The rear half of a desk robot's hollow head holds the neck's ball and closes once, for good. From the middle of the bottom edge in the seam plane, the ABS front half is 89 mm wide below, 80 above, 61 high and, like this half, 13 deep. It has 3.8 mm holes, 5 deep, at x ±39.7, z 4.5 and x ±35.8, z 56.5, and 0.8 mm ledges inside its side walls at z 18, which face forward 3.7 mm past the seam. The neck's 22 mm ball is centred at z 7.9, with its rod leaving downward through a 16.2 mm opening. It needs a steady 15 N of grip although sizes scatter by 0.3 mm. Above the ball the front half leaves a space 12.4 wide, from z 18.8 to 26.1, 7.4 deep and 11 at mid-height. Antennae with 1.5 mm wires enter both sides on the seam at z 47.5. Two a year.

The head is too shallow for a spring behind the ball, so I press from above. A silicone pad of 30 Shore A, 8 mm square and 6 high, is squeezed by 1.2 mm and pushes the ball down onto a ring seat round the opening. The seat is broken for 3 mm at the seam, where acetone could reach it.

The pad's pocket would straddle the seam, and a pad caught in a weld is ruined. The whole pocket therefore belongs to this half and reaches into the space in front. Its end is a pointed gable for the front half's sake: that is printed seam down, and a pointed space needs no support there. The pocket's own ceiling is flat, a bridge of 7.6 mm.

The piece is ABS, printed on its back, with 2 mm walls, 1.7 behind the ball, and a low cross of ribs on the panel. Pegs of 3.6 locate it. Two hooks, 1.2 thick and 15 long, hold it until it is welded; they bend by 0.6, a strain of 1.5 × 1.2 × 0.6 / 15² = 0.48 %. Half holes on the seam receive the antenna wires.

The part in FreeCAD (millimetres):

```python
"""Head back."""

import FreeCAD as App
import Part
from FreeCAD import Vector
from math import atan, cos, degrees, pi, radians, sin, sqrt, tan

WALL, CUP_WALL = 2, 2
RIB, RIB_HEIGHT = 1.1, 4
PLAY = 0.2  # across a peg or key that is welded in
SPARE = 1  # under the end of a peg or key
LEAD_IN = 0.4
EDGE, SEAM = 0.5, 0.2
CORNER = 1
PEG_D, PEG_LENGTH, BOSS = 3.6, 4, 7.4
HOOK_WIDTH, HOOK_REACH, HOOK_NOSE = 10, 4, 3  # the catch lies so far past the seam
BARB = 0.8  # on the hook and on its ledge; they overlap by this less PLAY
HEAD_HOOK = 1.2
DRY = 3  # the weld, and any seat, end so far from where a ball crosses the seam
DRY_GAP, MOAT = 0.4, 1.5  # the back half falls short of the seam: its wall beside a mouth, and its cups
PAD_HEIGHT = 6
PAD_POCKET = (7.6, 12)  # it grips the pad one way, and lets it bulge the other
PAD_FOOT, PAD_STEP = 9.6, 1  # a low step at each end of its floor keeps the pad in the middle
NECK_SQUEEZE = 1.2
SEAT_PROUD = 0.3  # the rest of a socket is so far off the ball
SEAT_AT, SEAT_HALF, SEAT_FOOT = 30, 3, 10  # degrees from the ball's equator, and to each side of that
WIRE_D = 1.5
BALL_D = 22
NECK_DEPTH = 7.9
NECK_MOUTH = 15.8  # the ball's room breaks through the bottom a little wider, at 16.2
HEAD_BOTTOM, HEAD_TOP, HEAD_HEIGHT, HEAD_DEPTH = 89, 80, 61, 26
HEAD_SLANT = degrees(atan((HEAD_BOTTOM - HEAD_TOP) / 2 / HEAD_HEIGHT))
HEAD_PEGS = [(side * x, z) for side in (-1, 1) for x, z in ((39.7, 4.5), (35.8, 56.5))]
HEAD_HOOKS = (18,)
ANTENNA_Z = 47.5


def prism(points, way):
    """A polygon, extruded along a vector."""
    return Part.Face(Part.makePolygon(points + points[:1])).extrude(way)


def trapezoid(inset, depth):
    """The outline of the head, moved inward and extruded from the seam toward the back."""
    low, high = inset, HEAD_HEIGHT - inset
    slant = radians(HEAD_SLANT)
    x_low, x_high = (HEAD_BOTTOM / 2 - z * tan(slant) - inset / cos(slant) for z in (low, high))
    points = [Vector(-x_low, 0, low), Vector(x_low, 0, low), Vector(x_high, 0, high), Vector(-x_high, 0, high)]
    return prism(points, Vector(0, depth, 0))


def side_wall(bottom, slant, side, z):
    """On the side of the head, over the seam, with z outward."""
    return App.Placement(Vector(side * (bottom / 2 - z * tan(radians(slant))), 0, z),
                         App.Rotation(Vector(0, 1, 0), side * (90 - slant)))


def socket(d, mouth, squeeze):
    """The room for a ball whose rod leaves downward, with a pocket for its pad above and a ring seat opposite.
    Toward front and back it is a cone that prints unsupported."""
    r, free = d / 2, d / 2 + SEAT_PROUD
    knee = free * sqrt(0.5)
    tip = 2 * knee - free
    ball = Part.Arc(Vector(0, -knee, -knee), Vector(0, 0, -free), Vector(0, knee, -knee)).toShape()
    roof = Part.makePolygon([Vector(0, knee, -knee), Vector(0, free, -tip), Vector(0, free, 0),
                             Vector(0, -free, 0), Vector(0, -free, -tip), Vector(0, -knee, -knee)])
    room = Part.Face(Part.Wire([ball] + roof.Edges)).revolve(Vector(0, 0, 0), Vector(0, 1, 0), 360)

    def polar(radius, angle):
        return Vector(radius * cos(radians(angle)), 0, -radius * sin(radians(angle)))

    seat = [polar(r, SEAT_AT + a) for a in (-SEAT_HALF, 0, SEAT_HALF)]
    foot = [polar(free + SEAT_PROUD, SEAT_AT + a) for a in (SEAT_FOOT, 0, -SEAT_FOOT)]
    profile = Part.Wire([
        Part.Arc(*seat).toShape(),
        Part.LineSegment(seat[2], foot[0]).toShape(),
        Part.Arc(*foot).toShape(),
        Part.LineSegment(foot[2], seat[0]).toShape(),
    ])
    ring = Part.Face(profile).revolve(Vector(0, 0, 0), Vector(0, 0, 1), 360)
    for y in (DRY, -knee):  # the seat never crosses the seam
        room = room.cut(ring.common(Part.makeBox(2 * d, knee - DRY, 2 * d, Vector(-d, y, -d))))

    floor = r - squeeze + PAD_HEIGHT
    width, length = PAD_POCKET
    return room.multiFuse([
        Part.makeBox(width, length, floor - PAD_STEP, Vector(-width / 2, -length / 2, 0)),
        Part.makeBox(width, PAD_FOOT, floor, Vector(-width / 2, -PAD_FOOT / 2, 0)),
        Part.makeCylinder(mouth / 2, d, Vector(0, 0, -d)),
    ]).removeSplitter()


def latch(hollow, thick):
    """Inside a side wall, with z outward: the back half's hook, which rises from its panel."""
    face = -WALL - BARB - PLAY
    nose = -HOOK_REACH - HOOK_NOSE
    points = [(-HOOK_REACH, face), (-HOOK_REACH, face + BARB), (-HOOK_REACH - LEAD_IN, face + BARB), (nose, face), (nose, face - thick),
              (hollow - CORNER, face - thick), (hollow, face - thick - CORNER), (hollow, face)]
    return prism([Vector(-HOOK_WIDTH / 2, y, z) for y, z in points], Vector(HOOK_WIDTH, 0, 0))


def half_shell(depth, pegs, hooks, hook):
    """The back half of the head, with its seam at y = 0: it lies toward +y."""
    hollow = depth / 2 - WALL
    shell = trapezoid(0, depth / 2)
    shell = shell.makeFillet(CORNER, [e for e in shell.Edges if e.BoundBox.YLength > depth / 4])
    shell = shell.makeChamfer(EDGE, [e for e in shell.Edges if e.CenterOfMass.y > depth / 2 - 1e-4])
    shell = shell.makeChamfer(SEAM, [e for e in shell.Edges if e.CenterOfMass.y < 1e-4])

    # all but the wall, the cups and the bosses
    inside = trapezoid(WALL, hollow)
    corner = (BALL_D / 2 + CUP_WALL) / cos(pi / 8)
    angles = [(i + 0.5) * pi / 4 for i in range(8)]
    cup = prism([Vector(corner * cos(a), 0, NECK_DEPTH + corner * sin(a)) for a in angles], Vector(0, hollow, 0))
    bosses = [Part.makeBox(BOSS, hollow, BOSS, Vector(x - BOSS / 2, 0, z - BOSS / 2)) for x, z in pegs]
    shell = shell.cut(inside.cut([cup] + bosses))

    # a low cross stiffens the panel
    upright = Part.makeBox(RIB, RIB_HEIGHT, HEAD_HEIGHT, Vector(-RIB / 2, hollow - RIB_HEIGHT, 0))
    level = Part.makeBox(HEAD_BOTTOM, RIB_HEIGHT, RIB,
                         Vector(-HEAD_BOTTOM / 2, hollow - RIB_HEIGHT, HEAD_HEIGHT / 2 - RIB / 2))
    shell = shell.fuse(upright.fuse(level).common(inside)).removeSplitter()

    for x, z in pegs:
        peg = Part.makeCylinder(PEG_D / 2, PEG_LENGTH, Vector(x, 0, z), Vector(0, -1, 0))
        peg = peg.makeChamfer(LEAD_IN, [e for e in peg.Edges if e.CenterOfMass.y < -PEG_LENGTH + 1e-4])
        shell = shell.fuse(peg)

    # acetone wicks along the tight land only, and stops at these steps
    shell = shell.cut(trapezoid(WALL, MOAT).cut(bosses))
    shell = shell.cut(Part.makeCylinder(BALL_D / 2 + SEAT_PROUD + DRY, DRY_GAP, Vector(0, 0, NECK_DEPTH), Vector(0, 1, 0)))

    # this pad's pocket lies wholly in the back half, and enters the front one dry
    low = NECK_DEPTH + BALL_D / 2 + SEAT_PROUD
    high = NECK_DEPTH + BALL_D / 2 - NECK_SQUEEZE + PAD_HEIGHT + CUP_WALL
    eaves = -PAD_POCKET[1] / 2 - SPARE
    points = [(hollow, low), (hollow, high), (eaves, high), (eaves - (high - low) / 2, (low + high) / 2), (eaves, low)]
    half = PAD_POCKET[0] / 2 + CUP_WALL
    shell = shell.fuse(prism([Vector(-half, y, z) for y, z in points], Vector(2 * half, 0, 0))).removeSplitter()
    shell = shell.cut(socket(BALL_D, NECK_MOUTH, NECK_SQUEEZE).translated(Vector(0, 0, NECK_DEPTH)))

    for place in hooks:
        shell = shell.fuse(latch(hollow, hook).transformed(place.toMatrix()))
    return shell.removeSplitter()


def antenna_place(side):
    return side_wall(HEAD_BOTTOM, HEAD_SLANT, side, ANTENNA_Z)


hooks = [side_wall(HEAD_BOTTOM, HEAD_SLANT, side, z) for side in (-1, 1) for z in HEAD_HOOKS]
head = half_shell(HEAD_DEPTH, HEAD_PEGS, hooks, HEAD_HOOK)

# an antenna's wire locates it
wire_r = (WIRE_D + PLAY) / 2
hole = Part.makeCylinder(wire_r, WALL + SPARE, Vector(0, 0, -WALL - SPARE))
hole = hole.fuse(Part.makeCone(wire_r, wire_r + LEAD_IN, LEAD_IN, Vector(0, 0, -LEAD_IN))).removeSplitter()
for side in (-1, 1):
    head = head.cut(hole.transformed(antenna_place(side).toMatrix()))

result = head.removeSplitter()
Part.show(result)
```
